Under a breaker's closing solenoid hangs a steel core that shoots up 22 mm at each closing and drops back at each opening. Fingers and tools must be kept off it on the operator's side. From the core's axis and the underside of the solenoid's yoke: the core is 65 in diameter and hangs down to 53.5; the yoke's front edge is 63 forward, and it has two M5 threads 54 forward, 24 to either side. The wheel forks begin 74 to either side, and the floor is 106 below. The guard has to come off for service. Three hundred a year are wanted.

The threads are in a flat underside and the core hangs beside them, so one right-angle bend is enough: a flange against the yoke and a wall in front of the core. It is laser-cut from 3 mm mild steel, bent once and painted.

The wall's inner face is 36 from the axis, 3.5 clear of the core. It reaches 98 down and is 140 wide, which leaves 8 to the floor and 4 to each fork.

A wall 78 wide and 54 deep would cover the core, but stop only a straight reach: fingers would still get to the core through the 35 left open between the wall and each fork, and through the 52 under it. A slot of 8 lets a finger in by 20 at most, and the core at its lowest is still 44.5 above the wall's edge.

The flange runs forward to 63, flush with the yoke's edge. Its two 5.5 holes start 9 beyond the end of the bend, so bending doesn't pull them oval. Two screws release the guard from below, and it then slides out forward between the forks.

The model, in FreeCAD:

```python
"""Core guard. From the solenoid's axis, under the yoke."""

import FreeCAD as App
import Part
from FreeCAD import Vector
import math

SIDES = (-1, 1)
YOKE_DEPTH = 126
GUARD_W, GUARD_H, GUARD_T, GUARD_Y, GUARD_SCREW = 140, 98, 3, 36, (24, 54)  # 4 from each fork and 8 from the floor, to keep fingers out
CLEAR = {4: 4.5, 5: 5.5, 6: 6.6, 8: 9, 10: 11, 12: 13.5}  # clearance holes
DOWN = Vector(0, 0, -1)


def folded(x, end, y, height, thickness, radius):
    """The section of a bent sheet, at that x: a flange under z = 0 out to y = end, and a web down from it; the bend has that inside radius."""
    outer = radius + thickness
    bend_y, bend_z = y + outer, -outer

    def at(v, w):
        return Vector(x, v, w)

    def bend(r):
        middle = r * math.sqrt(0.5)
        return Part.Arc(at(bend_y, bend_z + r), at(bend_y - middle, bend_z + middle), at(bend_y - r, bend_z)).toShape()

    return Part.Face(Part.Wire([
        Part.makeLine(at(end, 0), at(bend_y, 0)),
        bend(outer),
        Part.makeLine(at(y, bend_z), at(y, -height)),
        Part.makeLine(at(y, -height), at(y + thickness, -height)),
        Part.makeLine(at(y + thickness, -height), at(y + thickness, bend_z)),
        bend(radius),
        Part.makeLine(at(bend_y, -thickness), at(end, -thickness)),
        Part.makeLine(at(end, -thickness), at(end, 0)),
    ]))


guard = folded(-GUARD_W / 2, YOKE_DEPTH / 2, GUARD_Y, GUARD_H, GUARD_T, GUARD_T).extrude(Vector(GUARD_W, 0, 0))
for s in SIDES:
    guard = guard.cut(Part.makeCylinder(CLEAR[5] / 2, GUARD_T, Vector(s * GUARD_SCREW[0], GUARD_SCREW[1], 0), DOWN))

result = guard
Part.show(result)
```
